At the back of a delivery robot, a removable service panel and the tails of two wheel covers need something firm to be screwed to. This part gives it, hanging from a horizontal steel plate. From the plate's underside, its rear edge and the robot's midline: the plate has M4 threads 45 mm to each side, 14 mm ahead of the edge. The shells' inner faces stand 29 mm behind the edge. The panel's M3 screws sit 68 mm to each side and the covers' 93 mm, all at 17 and 77 mm below the plate. Switch, sockets and charging terminals on the panel's back fill 43 mm to each side, from 18.5 mm below the plate downward, and must pass when the panel is drawn off backward. Plugging in a charger presses with about 50 N, 67 mm down. Indoors; 3,000 a year.

The panel's electrics decide the shape: an upside-down U, open below, with a window 120 mm wide that starts 16 mm under the plate. That clears the terminals by 2.5 mm above and 17 mm at each side. Two legs, each 41 mm wide, are left for the eight screws.

One bend at the top turns the sheet forward. From there a tongue 116 mm wide runs under the plate to its two screws.

I take 3 mm S235, because each M3 thread then gets six turns straight in the sheet, with no nuts to hold behind a closed panel. A 50 N push gives 50 × 67 = 3.35 N m at the tongue. Less the two screw holes it has 107 × 3² / 6 = 160 mm³, so it sees 21 MPa.

It is laser cut and bent once, then drilled and tapped in a jig, which keeps the eight threads in step with the moulded shells. Zinc plating leaves the threads usable.

The part in FreeCAD (millimetres):

```python
"""Rear frame. x is across the robot, -y ahead, z up; the origin is on the floor under the robot's middle.
The plate's underside is at z = 177, its rear edge at y = 231."""

import FreeCAD as App
import Part
from FreeCAD import Vector

SIDES = (1, -1)  # the robot's left, its right
BASE_Y = 260
PANEL_SCREW_X = 68
COVER_SCREW_X = 93
REAR_SCREW_ZS = (100, 160)
STRIP_ZS = (134, 154)
FLOOR_Z = 46
FLOOR_T = 4
POST_H = 127
FLOOR_TOP = FLOOR_Z + FLOOR_T
UPPER_Z = FLOOR_TOP + POST_H
REAR_FRAME_X, REAR_FRAME_LOW, REAR_FRAME_T, REAR_FRAME_SCREWS = 101, 88, 3, [(s * 45, 217) for s in SIDES]


def oblong(low, high, r, way):
    """A box between two opposite corners, its four edges along way rounded to r."""
    size = high - low
    box = Part.makeBox(size.x, size.y, size.z, low)
    edges = [e for e in box.Edges if (e.Vertexes[1].Point - e.Vertexes[0].Point).cross(way).Length < 1e-6]
    return box.makeFillet(r, edges)


def bent(y0, y1, z0, z1, t):
    """A sheet that rises at y1 and turns ahead at z1, bent to an inside radius of one thickness."""
    def at(y, z):
        return Vector(-REAR_FRAME_X, y, z)

    yc, zc = y1 - 2 * t, z1 - 2 * t  # the bend's centre
    diagonal = Vector(0, 1, 1).normalize()
    section = [
        Part.LineSegment(at(y1, z0), at(y1, zc)),
        Part.Arc(at(y1, zc), at(yc, zc) + diagonal * (2 * t), at(yc, z1)),
        Part.LineSegment(at(yc, z1), at(y0, z1)),
        Part.LineSegment(at(y0, z1), at(y0, z1 - t)),
        Part.LineSegment(at(y0, z1 - t), at(yc, z1 - t)),
        Part.Arc(at(yc, z1 - t), at(yc, zc) + diagonal * t, at(y1 - t, zc)),
        Part.LineSegment(at(y1 - t, zc), at(y1 - t, z0)),
        Part.LineSegment(at(y1 - t, z0), at(y1, z0)),
    ]
    face = Part.Face(Part.Wire([c.toShape() for c in section]))
    return face.extrude(Vector(2 * REAR_FRAME_X, 0, 0))


REAR_TAPS = [(s * x, z) for s in SIDES for x in (PANEL_SCREW_X, COVER_SCREW_X) for z in REAR_SCREW_ZS]

knee = BASE_Y - 26
frame = bent(knee, BASE_Y, REAR_FRAME_LOW, UPPER_Z, REAR_FRAME_T)
plate = oblong(Vector(-58, REAR_FRAME_SCREWS[0][1] - 10, UPPER_Z - REAR_FRAME_T),
               Vector(58, knee + 10, UPPER_Z), 5, Vector(0, 0, 1))
frame = frame.fuse(plate).removeSplitter()

window = oblong(Vector(-60, BASE_Y - 5, REAR_FRAME_LOW - 10),
                Vector(60, BASE_Y, STRIP_ZS[1] + 7), 6, Vector(0, 1, 0))
holes = [Part.makeCylinder(3 / 2, 5, Vector(x, BASE_Y - 5, z), Vector(0, 1, 0)) for x, z in REAR_TAPS]
holes += [Part.makeCylinder(4.5 / 2, 5, Vector(x, y, UPPER_Z - 5)) for x, y in REAR_FRAME_SCREWS]
frame = frame.cut([window] + holes)

result = frame
Part.show(result)
```
